A small circuit board collects the wafer sensors' signals inside a robot's drive housing. It needs a holder under the housing's top plate.

Datum: the plate's underside and the middle of the holder's four screw positions; x points to the main axis. Sizes in mm.

- Top plate: 10 thick, Ø5.5 holes at (±25, ±66). Screws go in from above, and no spanner reaches the underside.
- Board: 60 (x) by 92 (y), held by M3 screws at (±25, ±41). Its upper face lies 28.5 below the plate, and its components face down.
- Cables reach the board from below.
- Room: the seal neck begins at x 58, two frame posts end at x −46, and the covers slope from (−61, ±54) to (10, ±108).
- Load: the board's own weight, well under 1 kg. The frame stands still.
- Air, 15 to 50 °C.
- 150 a year.

This is a light bracket in modest numbers, so one folded strip does it: 1.5 mm 5052-H32 aluminium, laser-cut, bent four times and tumbled to take off the burrs. This alloy folds well at an inside radius of one thickness.

In section it is a hat hung upside down. Two flanges lie against the plate, and the floor hangs 22 mm below it. Standoffs 8 mm long, pressed into the 1.5 mm floor from above, bring the board to 22 − 1.5 + 8 = 28.5 mm. Below the floor no wall stands in the cables' way.

The flanges reach out to y ±74, past the ends of the board, so they take the screws at ±66. Their Ø6.4 holes are for M5 clinch nuts: the fitter drives the screws from above and holds nothing below. The floor has four Ø4.2 holes for the standoffs. All holes keep at least 7 mm from the bends, so folding doesn't pull them oval.

At 66 mm the strip is 3 mm wider than the board on each side, and its corners still clear the sloping covers.

CAD program (OpenSCAD, mm):

```openscad
// Board tray.

$fn = 96;

eps = 0.01;

TRAY_SCREWS = [for (i = [-1, 1], j = [-1, 1]) [i * 25, j * 66]];
TRAY_W = 66;
TRAY_WEB = 108;
TRAY_L = 148;
TRAY_H = 22;
SHEET_T = 1.5;
BOARD_SCREWS = [for (i = [-1, 1], j = [-1, 1]) [i * 25, j * 41]];

function unit(v) = v / norm(v);
function left(v) = [-v[1], v[0]];

// One skin of a strip with square bends: k = 1 is left of its middle line, -1 right.
function skin(points, t, k) =
    let (n = len(points) - 1, r = 1.5 * t)
    [
        points[0] + k * t / 2 * left(unit(points[1] - points[0])),
        for (i = [1 : n - 1])
            let (
                u = unit(points[i] - points[i - 1]),
                v = unit(points[i + 1] - points[i]),
                centre = points[i] + r * (v - u),
                bend = r - k * sign(cross(u, v)) * t / 2
            )
            for (a = [0 : 360 / $fn : 90])
                centre + bend * (sin(a) * u - cos(a) * v),
        points[n] + k * t / 2 * left(unit(points[n] - points[n - 1]))
    ];

// Section of a folded strip from the corners of its middle line; the inside radius is one thickness.
module folded(points, t) {
    back = skin(points, t, 1);
    polygon(concat(
        skin(points, t, -1),
        [for (i = [len(back) - 1 : -1 : 0]) back[i]]
    ));
}

module tray_folds() {
    top = -SHEET_T / 2;
    low = SHEET_T / 2 - TRAY_H;
    leg = (TRAY_WEB - SHEET_T) / 2;
    folded([
        [-TRAY_L / 2, top], [-leg, top], [-leg, low],
        [leg, low], [leg, top], [TRAY_L / 2, top]
    ], SHEET_T);
}

// Holes down from a level face at height z.
module drill(places, d, depth, z = 0) {
    for (p = places)
        translate([p[0], p[1], z - depth - eps])
            cylinder(d = d, h = depth + 2 * eps);
}

difference() {
    rotate([90, 0, 90])
        linear_extrude(height = TRAY_W, center = true)
            tray_folds();
    drill(TRAY_SCREWS, 6.4, SHEET_T);  // for M5 clinch nuts
    drill(BOARD_SCREWS, 4.2, SHEET_T, SHEET_T - TRAY_H);  // for M3 clinch standoffs
}
```
